Users must be able to identify a pneumatic gripper on the robot, so its flat, black-anodised port face carries a plate that can be marked later. Taking the centre of the middle air port as datum, the clear field runs from 8 to 41 mm above it and 33 mm to either side, with hose fittings just outside. The plate meets oil mist, chips and −25 to +70 °C, carries no load, and must not stand out far enough to be caught; 600 are needed each year.

A flat label with no load needs only a sheet that stays flat and resists oil. I use 5052-H32 aluminium, 0.4 mm thick, cut by laser, which needs no tool at 600 a year, then anodised.

It is a plain rectangle of 50.8 × 25.4 mm. Centred across the field, that leaves more than 7 mm at each end, so that a spanner can reach the hose fitting beside it. The corners have a 0.5 mm radius so that they do not lift or scratch. There are no holes: the plate is held by adhesive, which spares the pressurised housing four more drillings. The face is left blank for marking.

The part in FreeCAD (millimetres):

```python
"""Name plate. The origin is the middle of its glued face, which sits 22.6 mm above the centre of the middle air port; Z points out of the port face."""

import FreeCAD as App
import Part
from FreeCAD import Vector

PLATE_L, PLATE_W, PLATE_T, PLATE_R = 50.8, 25.4, 0.4, 0.5

plate = Part.makeBox(PLATE_L, PLATE_W, PLATE_T, Vector(-PLATE_L / 2, -PLATE_W / 2, 0))
corners = [
    e for e in plate.Edges
    if abs(e.Vertexes[0].Z - e.Vertexes[-1].Z) > PLATE_T / 2
]
plate = plate.makeFillet(PLATE_R, corners)

result = plate
Part.show(result)
```
